Two thin plastic shells meet edge to edge inside an underwater vehicle's tail cone. A piece behind the seam must hold them flush, and let one shell be unscrewed while it stays on the other.

- The seam runs along the cone. Measured from the tail's front edge, the cone's inner radius is 308.6 mm at 50 mm, 304.5 mm at 70 mm and 300.3 mm at 90 mm.
- The gap between the shells is between 0.2 and 1 mm.
- One M6 screw on each side, 70 mm from the front edge and 25 mm round the cone from the seam, square to the skin. Each reaches 12 mm past the inner face.
- Flow can pull with about 230 N at each screw.
- There is no access from inside once the shells are on.
- Seawater; the cover comes off at every service. Eight pieces a year.

Nobody can hold a nut inside the closed tail, so the piece itself must carry the threads. I melt an M6 insert, 10 mm long, into each of two holes. The holes are 8 mm wide, because the usual M6 insert would not start in a 7 mm hole. At 230 N the nylon round an insert sees 230 / (π × 8 × 10) = 0.9 MPa.

The outer face follows the cone from 308.6 to 300.3 mm radius over a width of 40 mm, so tightening a screw doesn't bend the skin. The piece spans 90 mm round the cone, which leaves 20 mm beyond each screw. It is 15 mm thick, and the holes run right through, so a screw can pass the end of its insert by 2 mm.

A conical pad with two tilted holes would need a fixture on a mill. Sintering PA12 makes it directly, and eight a year justify no mould.

The part in build123d (millimetres):

```python
"""Front tail cleat."""

import math
from collections import namedtuple
from build123d import *

PITCH = {3: 0.5, 4: 0.7, 5: 0.8, 6: 1, 8: 1.25, 10: 1.5, 12: 1.75, 16: 1.5}
CLEAR = {3: 3.4, 5: 5.5, 6: 6.6, 8: 9, 10: 11, 12: 13.5, 16: 16.5}
ON_BASE = (Align.CENTER, Align.CENTER, Align.MIN)
HANGING = (Align.CENTER, Align.CENTER, Align.MAX)
Bore = namedtuple("Bore", "at along d depth kind sink", defaults=("plain", 0))
BODY_R = 325
SKIN = 6
TAIL_LEN = 1010
CONE_END_R, CONE_CROWN = 55, 18  # the tail cones' last radius, and how far their profile bulges
TAIL_SPARE = (0.3, 0.15)  # a tail's wall forms so much thicker, inward and outward
TAIL_SKIN = SKIN + TAIL_SPARE[0]
CLEAT_W = 40
CLEAT_H = 90
INSERT_D = 8  # the hole that an M6 insert is melted into
END_LAP_T = 15
CONE_CLEAT_Y = (70, 820)
CONE_CLEAT_SCREW = 25


def bore(holes):
    """Cuts a table of holes into the part in hand."""
    for hole in holes:
        with Locations(Plane(hole.at, z_dir=-Vector(hole.along)).offset(1)):
            Cylinder(hole.d / 2, hole.depth + (1 if hole.kind == "blind" else 1.5), align=HANGING, mode=Mode.SUBTRACT)
        with Locations(Plane(hole.at, z_dir=hole.along)):
            if hole.sink:
                Cone(hole.sink / 2, 0, hole.sink / 2, align=ON_BASE, mode=Mode.SUBTRACT)
            if hole.kind == "blind":
                core, deep = (hole.d - PITCH[hole.d]) / 2, hole.depth + 3 * PITCH[hole.d]
                Cylinder(core, deep, align=ON_BASE, mode=Mode.SUBTRACT)
                with Locations((0, 0, deep)):
                    Cone(core, 0, 0.6 * core, align=ON_BASE, mode=Mode.SUBTRACT)


def cone_slope(s):
    return (CONE_END_R - BODY_R + 4 * CONE_CROWN * (1 - 2 * s / TAIL_LEN)) / TAIL_LEN


def cone_radius(s, inset=0):
    """A tail cone's radius at s behind its front edge."""
    t = s / TAIL_LEN
    return BODY_R + (CONE_END_R - BODY_R) * t + 4 * CONE_CROWN * t * (1 - t) - inset * math.hypot(1, cone_slope(s))


def inserts_behind(holes, gap=0):
    """The holes for the inserts in a lap or cleat that lies behind these holes of a shell."""
    return [Bore(tuple(Vector(hole.at) + Vector(hole.along) * (hole.depth + gap)), hole.along, INSERT_D, END_LAP_T + 1) for hole in holes]


TAIL_WALL = SKIN + sum(TAIL_SPARE)


def cone_holes(s, angles, x=0):
    """Screw holes square to the cone whose axis lies at x; the angles run from its crown toward +x."""
    out = Vector(0, -cone_slope(s), 1).normalized()
    mouth = Vector(0, s, cone_radius(s, TAIL_SKIN)) + out * TAIL_WALL
    return [Bore(tuple(mouth.rotate(Axis.Y, a) + Vector(x, 0, 0)), tuple(-out.rotate(Axis.Y, a)), CLEAR[6], TAIL_WALL) for a in angles]


def round_cone(s, length):
    """The angle that a length spans inside a cone."""
    return math.degrees(length / cone_radius(s, TAIL_SKIN))


OFF_SEAM = {s: round_cone(s, CONE_CLEAT_SCREW) for s in CONE_CLEAT_Y}
CONE_CLEAT_INSERTS = {s: inserts_behind(cone_holes(s, (-off, off))) for s, off in OFF_SEAM.items()}
s = CONE_CLEAT_Y[0]

arc = round_cone(s, CLEAT_H)
back = [(y, cone_radius(y, TAIL_SKIN)) for y in (s - CLEAT_W / 2, s + CLEAT_W / 2)]
with BuildPart() as part:
    with BuildSketch(Plane.YZ.rotated((0, -arc / 2, 0))):
        Polygon(*[(y, z - END_LAP_T) for y, z in back], *reversed(back), align=None)
    revolve(axis=Axis.Y, revolution_arc=arc)
    bore(CONE_CLEAT_INSERTS[s])

result = part.part
```
